Front panel for a desktop printer's controls, 1,500 a year, touched only by fingers. Datum: middle of the top edge, x right, y up the slope. The table meets the slope 71 mm below the top edge.

It rests on two 8 thick cheeks, cut only from acrylic sheet that measures 7.7 to 8.1, at x = ±58, with tabs 14 long at y = −37.5 and M3 screws at y = −19.

A circuit board hangs 6 mm behind it on M3 screws at x = −38 and 47, y = −15 and −60. From the board's face rise:
- display, 27 x 27 visible, at (−1, −33.5)
- card socket, 3.8 x 36 and 9 high, at (−43.5, −38.5)
- buzzer, 12 across and 9.5 high, at (38, −19.5)
- encoder, 12 x 12 and 6.5 high, with a shaft for a 15 mm knob, at (38, −34)
- reset button, 6 x 6, plunger 9.5 high, at (38, −53.5)

With 6 mm spacers and a 3 mm plate, the card socket ends flush with the face and the buzzer and reset plunger stand 0.5 mm proud. That settles the thickness. The plate is flat and full of openings, so it is laser-cut from acrylic.

It measures 140 x 70 mm with 3 mm corners, which stops just short of the table and passes the cheeks by 8 mm on each side. The cheeks' edges carry the push of a finger, their tabs enter slots with 0.2 mm of play (0.1 to 0.5 mm across their thickness, as the sheet varies) and keep the panel in place, and two screws hold it down.

The encoder's body is 0.5 mm higher than the spacers, so it stands in a 15 x 17 mm opening. The buzzer's hole is 12.5 mm. Only 1.75 mm of acrylic remains between these two, which is the panel's weakest place. The reset button has a 7 mm square opening.

The part in build123d (millimetres):

```python
"""Panel."""

from build123d import *

PLATE = 8
THIN_PLATE = 3  # panel acrylic
PLAY = 0.2  # of a tab in its slot
M3_CLEAR = 3.4
PANEL_W = 140
PANEL_H = 70
CHEEK_X = 58
CHEEK_SCREW = -19
CHEEK_TAB = 14
CHEEK_TAB_AT = -37.5
DISPLAY_HOLES = [(x, y) for x in (-38, 47) for y in (-15, -60)]
WINDOW_AT, WINDOW, CARD_AT, CARD_SLOT = (-1, -33.5), 27, (-43.5, -38.5), (4.5, 37)
BUZZER_AT = (38, -19.5)
BUZZER_D = 12
KNOB_AT = (38, -34)
RESET_AT = (38, -53.5)


def both(x, y):
    return [(-x, y), (x, y)]


with BuildPart() as panel:
    with BuildSketch():
        RectangleRounded(PANEL_W, PANEL_H, 3, align=(Align.CENTER, Align.MAX))
        with Locations(*both(CHEEK_X, CHEEK_TAB_AT)):
            Rectangle(PLATE + PLAY, CHEEK_TAB + PLAY, mode=Mode.SUBTRACT)
        with Locations(*both(CHEEK_X, CHEEK_SCREW), *DISPLAY_HOLES):
            Circle(M3_CLEAR / 2, mode=Mode.SUBTRACT)
        with Locations(WINDOW_AT):
            Rectangle(WINDOW, WINDOW, mode=Mode.SUBTRACT)
        with Locations(CARD_AT):
            Rectangle(*CARD_SLOT, mode=Mode.SUBTRACT)
        with Locations(BUZZER_AT):
            Circle(BUZZER_D / 2 + 0.25, mode=Mode.SUBTRACT)
        with Locations((KNOB_AT[0], KNOB_AT[1] - 2)):
            Rectangle(15, 17, mode=Mode.SUBTRACT)
        with Locations(RESET_AT):
            RectangleRounded(7, 7, 1, mode=Mode.SUBTRACT)
    extrude(amount=THIN_PLATE)

result = panel.part
```
